Two taper roller bearings carry a robot's elbow in one bored tube. Each outer ring is pushed toward the tube's middle, where a circlip holds it. The circlip can't touch the bearing directly, and this piece goes between.

- Tube bore: 68 mm.
- On one side: a 0.5 mm shim pack, then the outer ring's back face.
- The bearing's cage may stand out 4 mm past that face, inside 60 mm diameter.
- On the other side: a DIN 472 circlip for a 68 mm bore. Its lugs reach in to 55 mm diameter. Its groove can be placed to suit.
- At most 10 mm of length is free.
- Axial load: 5 kN, steady or reversing.
- Packed in grease. Two per robot, 300 a year.

The circlip's lugs reach in over the cage, so length matters most. A 5 mm ring and the 0.5 mm shims hold the lugs 5.5 mm from the bearing, and the cage needs 4.

The bore is 61.5 mm, which passes the cage's 60 mm and leaves a wall of about 3 mm to press on the outer ring. The outside is 67.8 mm, so the ring slides down the 68 mm bore and is centred by it. Over roughly 520 mm² of face, 5 kN is only 10 MPa.

The load goes straight through from face to face, so a plain ring is enough. It is turned from C45 tube, parted off and faced to length, with 0.3 mm broken off its corners. Blackening protects it until it is greased.

The model, in CadQuery:

```python
"""Elbow backing ring."""

import cadquery as cq

ELBOW_BEARING = (40, 68, 19)
BACKING_T, CUP_SHOULDER = 5, 3.25  # a ring between shims and circlip keeps the circlip's lugs from the bearing's cage; its length, and how far it reaches in from the tube's bore

bore = ELBOW_BEARING[1]
length = BACKING_T
edge = 0.3

result = (
    cq.Workplane("XY")
    .circle((bore - 0.2) / 2)
    .circle((bore - 2 * CUP_SHOULDER) / 2)
    .extrude(length)
    .edges("%CIRCLE")
    .chamfer(edge)
)
```
